Grease for a pair of mitre gears is shut in at the back of a robot's tilting wrist head, and has to be topped up without taking anything apart. This closure covers a 52 mm round opening, its edge bevelled by 0.6 mm, in a flat face 62 mm behind the tilt axis, which has four M4 threads 23 mm up or down and 23 mm to each side of the opening's centre. A rubber gasket with a 51 mm hole, 2.4 mm thick when squeezed, lies between. The filling point is a drive-in grease nipple with a 6.1 mm shank. As the head tilts, the closure swings in a slot 69 mm wide, whose end wall is 80 mm from the axis. Foundry spray hits it. 300 a year.

The slot is tight, so the lid is a plain 3 mm sheet with nothing standing off it but screw heads and nipple. I cut it from 5052 aluminium by laser and paint it.

It is 60 mm square with 7 mm corners. Sideways that leaves 4.5 mm to each wall of the slot. When it swings, the screw heads come to 76 mm from the tilt axis, 4 mm short of the end wall. Round the opening, 53.2 mm across its bevel, at least 3.4 mm is left to seal on.

Four 4.5 mm holes take the M4 screws. The middle hole is reamed to 6 mm, so the nipple's shank is driven in 0.1 mm tight. It grips in only 3 mm of sheet, so a hard pull with the grease gun could loosen it.

CAD program (CadQuery, mm):

```python
"""Tilt lid."""

import cadquery as cq


def corners_of(x, y):
    return [(i * x, j * y) for i, j in ((1, 1), (-1, 1), (-1, -1), (1, -1))]


LID = 3
CLEARANCE = {3: 3.4, 4: 4.5, 5: 5.5, 6: 6.6, 8: 9, 10: 11, 12: 13.5, 16: 17.5, 20: 22}
TILT_LID = (60, 60, 7)
NIPPLE = 6
TILT_LID_SCREWS = corners_of(23, 23)

width, height, radius = TILT_LID

result = (
    cq.Workplane("XY")
    .rect(width, height)
    .extrude(LID)
    .edges("|Z")
    .fillet(radius)
    .faces(">Z")
    .workplane(origin=(0, 0, LID))
    .pushPoints(TILT_LID_SCREWS)
    .hole(CLEARANCE[4])
    .faces(">Z")
    .workplane(origin=(0, 0, LID))
    .hole(NIPPLE)
)
```
